Under the battery tray of a cargo drone run two lengthwise members that take the slung load to the landing gear. Along each one, measured from its middle, M4 bolts pass vertically: at -155.7 and 155.7 mm into the brackets that support it, at 0 into the beam from which the load hangs, and at 35 and 65 mm from a battery guide above. All are drawn tight with lock nuts from below. In a full-power climb the beam pulls down with 126 N, and the battery adds 87 N, spread from -85 to 125 mm. Battery straps pass through slots in the tray, whose near edge is 12.4 mm from the bolt line, and must stay free. Weight counts, since it is flown; 600 are made a year.

The member is a beam on two supports 311 mm apart. The central pull gives 126 × 311 / 4 = 9.8 N m and the battery 4.4, so 14.2 N m at the middle, exactly where a bolt hole weakens it.

A hollow section is light, but tight bolts would crush it. An extrusion solves that in one pass: a 20 × 12 mm box with 1.3 mm walls and two upright ribs, 5 mm apart, with the 4.5 mm holes between them. The ribs carry each bolt's squeeze from top to bottom, so no spacers are needed.

At the middle hole the section modulus is still about 250 mm³, which makes about 56 MPa in 6061-T6. The weight is 90 g.

Half the 20 mm width leaves 2.4 mm to the strap slots. The rail is sawn to 330 mm, which puts 9 mm of metal beyond each end bolt's centre. The five holes are drilled in a jig, and the piece is anodised.

The model, in FreeCAD:

```python
"""Tray rail."""

from math import cos, radians
import FreeCAD as App
import Part
from FreeCAD import Vector

ARM_Z = 523
LEG_R = 231
CLEAR = {3: 3.4, 4: 4.5, 5: 5.5}
LEG_XY = LEG_R * cos(radians(45))
LEG_TOP, KNEE_Z, SKID_X, HEEL_Y, SKID_Z, LEG_END_Y = ARM_Z - 24, 396, 270, 327, 17.5, 205
RAIL_Z = 342
BRACKET_X = 100
BRACKET_BOLT = 31
TRAY_RAIL, TRAY_RAIL_L = (20, 12), 330
TRAY_RAIL_WALL, TRAY_RAIL_CELL = 1.3, 5
STOP_PITCH = 30
STOP_Y = 50
LEG_PATH = [Vector(LEG_XY, LEG_XY, LEG_TOP), Vector(LEG_XY, LEG_XY, KNEE_Z), Vector(SKID_X, HEEL_Y, SKID_Z), Vector(SKID_X, LEG_END_Y, SKID_Z)]
SHIN = (LEG_PATH[2] - LEG_PATH[1]).normalize()
RAIL_NODE = LEG_PATH[1] + SHIN * ((RAIL_Z - KNEE_Z) / SHIN.z)
TRAY_BOLTS = [(x, y) for y in (BRACKET_BOLT - RAIL_NODE.y, 0, RAIL_NODE.y - BRACKET_BOLT) for x in (-BRACKET_X, BRACKET_X)]
GUIDE_BOLTS = [(x, STOP_Y + s * STOP_PITCH / 2) for s in (-1, 1) for x in (-BRACKET_X, BRACKET_X)]


def drill_through(shape, d, x, y, length=1000):
    return shape.cut(Part.makeCylinder(d / 2, length, Vector(x, y, -length / 2)))


def rectangle(width, height, y=0):
    """A face in the YZ plane, centred on y"""
    w, h = width / 2, height / 2
    corners = [(y - w, -h), (y + w, -h), (y + w, h), (y - w, h), (y - w, -h)]
    return Part.Face(Part.makePolygon([Vector(0, cy, cz) for cy, cz in corners]))


def tray_rail_section():
    """The extrusion: two ribs beside the bolts keep them from crushing it"""
    (width, height), wall = TRAY_RAIL, TRAY_RAIL_WALL
    rib_y = (TRAY_RAIL_CELL + wall) / 2
    ribs = [rectangle(wall, height, y) for y in (-rib_y, rib_y)]
    cells = rectangle(width - 2 * wall, height - 2 * wall).cut(ribs)
    return rectangle(width, height).cut(cells.Faces).Faces[0]


section = tray_rail_section().translated(Vector(-TRAY_RAIL_L / 2, 0, 0))
rail = section.extrude(Vector(TRAY_RAIL_L, 0, 0))
for _, y in (TRAY_BOLTS + GUIDE_BOLTS)[::2]:
    rail = drill_through(rail, CLEAR[4], y, 0)

result = rail
Part.show(result)
```
